The truck's drive unit floats up and down on four posts, and springs around them press it to the floor. Design the post: 1,200 a year.

Heights in mm from the deck's top, which is 170 above the floor. The deck is 20 thick and a base plate lies from -92 to -72; both have 25 mm seats reamed in line. The unit's sleeve has two 30 mm bushes, centred at 30 and 286, and moves 15 down and 10 up. Its top is at 301.

A spring of 10.6 N/mm sits on the sleeve at 201. It is 173 long when free and must be held at 115, adjustably for tyre wear, by an 8 mm cap with a 17 mm hole and a 3 mm washer. The wheel pulls sideways at the floor with up to 2.0 kN, shared by four posts. Stay between -130 and 450.

The side pull acts at the floor, so each post carries 0.5 kN x 170 mm = 85 N m at the deck. The 25 mm shank works there at 55 MPa, which 42CrMo4 takes with ample reserve for the repeated load.

The guide is turned to 29.85 mm, which gives 0.15 mm of play in the bushes. Its shoulder sits on the deck. Below it, the shank has a press fit in the deck and a close sliding fit in the base plate, so the lower seat squares the post without a second press.

The shank ends 1 mm below the base plate. The lower M16 nut therefore tightens a 3 mm washer against the post's own end, without drawing the two plates together. The washer is 30 mm wide and keeps the post in: the nut alone, 24 mm across its flats, would catch the edge of the 25 mm seat only by its corners.

The upper M16 thread runs from 305 to 410. That is long enough to start the nut on the free spring, draw it down 58 mm and follow the tyre's wear. The post is turned between chuck and centre, 526 mm long.

The model, in FreeCAD:

```python
"""Guide post. Pressed into the deck and squared by the base plate, 72 lower. Its long thread draws the spring down and takes up the tyre's wear."""

import FreeCAD as App
import Part
from FreeCAD import Vector

base_z = 78
deck_z, deck_t = 150, 20
guide_d = 30
guide_play = 0.15
post_shank = 25
post_top = 580
sleeve_top = 471
deck_top = deck_z + deck_t
post_z = deck_top

guide_r, shank_r, post_neck, post_tip = (guide_d - guide_play) / 2, post_shank / 2, sleeve_top - post_z, post_top - post_z
post_foot = base_z - 1 - post_z  # stands out of the base plate, so that the nut keeps the post and doesn't draw the two plates together
post_end, post_relief = post_foot - 23, 6.6
post_lower = [(6.5, post_end), (8, post_end + 1.5), (8, post_foot - 3), (post_relief, post_foot - 3), (post_relief, post_foot), (shank_r - 0.5, post_foot), (shank_r - 0.015, post_foot + 0.8),
              (shank_r - 0.015, -deck_t - 2), (shank_r + 0.025, -deck_t), (shank_r + 0.025, 0), (guide_r, 0)]
post_upper = [(6.5, post_tip), (8, post_tip - 1.5), (8, post_neck + 4), (post_relief, post_neck + 4), (post_relief, post_neck), (guide_r - 1, post_neck), (guide_r, post_neck - 3)]
profile = [(0, post_end), *post_lower, *post_upper[::-1], (0, post_tip)]

wire = Part.makePolygon([Vector(x, 0, z) for x, z in [*profile, profile[0]]])
piece = Part.Face(wire).revolve(Vector(0, 0, 0), Vector(0, 0, 1), 360)

result = piece
Part.show(result)
```
